- Encloses a radiator fan from the right and from above, lets its air out, and carries small fittings. A removable panel closes the left.
- Datum: the fan's axis, at the shroud's front face; x forward, y left, z up.
- The fan is 400 mm across, and its blades reach x = 72. The shroud is 530 mm wide inside its frame, with its top at z = 260.
- On the right wall: stop button at (x 120, z 115) and key switch at (120, 165), both with 22 mm necks.
- On top: header tank, four M5, 66 x 110 mm apart about x = 53; a beacon bracket along the middle, from x = 110; the panel's M5 screws at y = 197, x = 55 and 165.
- An inner guard is held by M5 screws at x = 79: on the wall at z = -165 and 45, on top at y = ±107.5.
- Fingers stay out. Outdoors, vibration.
- 150 a year.

One folded sheet can be both wall and roof, so I use 3 mm S235, laser-cut and bent twice. It is welded to the shroud and 200 mm deep, which takes in the fan and the fittings ahead of it.

The two bends make a sloping shoulder, 45 mm wide and high, in place of a square corner. The roof runs on to y = 211, 14 mm past the panel's screws, and the left side stays open, so that the fan can come out there.

Air leaves through slots of 50 x 8 mm. They are narrow, and the wall stands 65 mm from the blade tips. The two front columns stop below the switches, which need a plain surface, and the roof's middle stays solid under tank and bracket.

Tank and panel screw into self-clinching nuts, in 6.4 mm holes, as 3 mm is thin for M5 threads. The switches get 22.4 mm holes.

The model, in CadQuery:

```python
"""Fan cage. Drawn from the machine's origin: the brief's datum lies at x = -655, y = 0, z = 880, with the axes the same way."""

import math
import cadquery as cq

SIDES = {"right": -1, "left": 1}
CLEAR = {3: 3.4, 5: 5.5, 6: 6.6, 8: 9, 10: 11, 12: 13.5, 14: 15.5, 16: 17.5}  # clearance holes
CLINCH_HOLE = 6.4  # for M5 self-clinching nuts
FAN_GUARD_X = -560
GUARD_SCREW_X, GUARD_SCREWS_Z, GUARD_SCREW_Y = FAN_GUARD_X - 16, (715, 925), 107.5  # between the cage's slots
COOLER_HALF = 268
COOLER_T = 3
COOLER_FRONT = -655
HEADER_X = -602
HEADER_SCREWS = (66, 110)
CAGE_FRONT, CAGE_TOP, CAGE_SHOULDER, CAGE_FOOT = -455, 1140, 45, 640
CAGE_COLUMNS, CAGE_ROWS = [(COOLER_FRONT + 16 + 59 * k, COOLER_FRONT + 66 + 59 * k) for k in range(3)], range(670, 1070, 30)
PANEL_LAP, PANEL_Y = 28, 197  # the cage's left side is a panel, screwed over the frame and over the cage's top
PANEL_TOP_SCREWS = [(x, PANEL_Y) for x in (-600, -490)]
STOP_AT, KEY_AT = (-535, 995), (-535, 1045)
SLOT = (50, 8)


def square_of(long, wide, x=0, y=0):
    return [(x + i * long / 2, y + j * wide / 2) for i, j in ((-1, -1), (1, -1), (1, 1), (-1, 1))]


def bends(*corners):
    """Selects the sheet's long edges at these corners, given as (y, z)."""
    middle = (COOLER_FRONT + CAGE_FRONT) / 2
    first, second = [cq.selectors.NearestToPointSelector((middle, y, z)) for y, z in corners]
    return first + second


inside, top = COOLER_HALF - COOLER_T, CAGE_TOP - COOLER_T
shift = COOLER_T * math.tan(math.radians(22.5))  # between the corners of the sheet's two faces, at a bend of 45 degrees
end = PANEL_Y + PANEL_LAP / 2
near = [(-inside, top - CAGE_SHOULDER), (CAGE_SHOULDER - inside, top)]
far = [(-COOLER_HALF, top - CAGE_SHOULDER + shift), (CAGE_SHOULDER - inside - shift, CAGE_TOP)]
rows = [side * y for y in range(70, 200, 25) for side in SIDES.values() if side * y < PANEL_Y - PANEL_LAP / 2]

# The folded sheet
cage = (
    cq.Workplane("YZ", origin=(COOLER_FRONT, 0, 0))
    .polyline([(-inside, CAGE_FOOT), *near, (end, top), (end, CAGE_TOP), *far[::-1], (-COOLER_HALF, CAGE_FOOT)])
    .close()
    .extrude(CAGE_FRONT - COOLER_FRONT)
)
cage = cage.edges(bends(*near)).fillet(4)
cage = cage.edges(bends(*far)).fillet(4 + COOLER_T)

# The slots of the side, and the holes for the screws of the fan's guard, the stop and the key
side_cuts = (
    cq.Workplane("XZ", origin=(0, -COOLER_HALF, 0))
    .pushPoints([(sum(column) / 2, z) for column in CAGE_COLUMNS for z in CAGE_ROWS if z < 950 or column == CAGE_COLUMNS[0]])
    .rect(*SLOT)
    .pushPoints([(GUARD_SCREW_X, z) for z in GUARD_SCREWS_Z])
    .circle(CLEAR[5] / 2)
    .pushPoints([STOP_AT, KEY_AT])
    .circle(22.4 / 2)
    .extrude(5, both=True)
)

# The slots and the screw holes of the top
top_cuts = (
    cq.Workplane("XY", origin=(0, 0, CAGE_TOP))
    .pushPoints([(sum(column) / 2, y) for column in CAGE_COLUMNS for y in rows])
    .rect(*SLOT)
    .pushPoints(square_of(*HEADER_SCREWS, HEADER_X) + PANEL_TOP_SCREWS)
    .circle(CLINCH_HOLE / 2)
    .pushPoints([(GUARD_SCREW_X, side * GUARD_SCREW_Y) for side in SIDES.values()])
    .circle(CLEAR[5] / 2)
    .extrude(5, both=True)
)

result = cage.cut(side_cuts).cut(top_cuts)
```
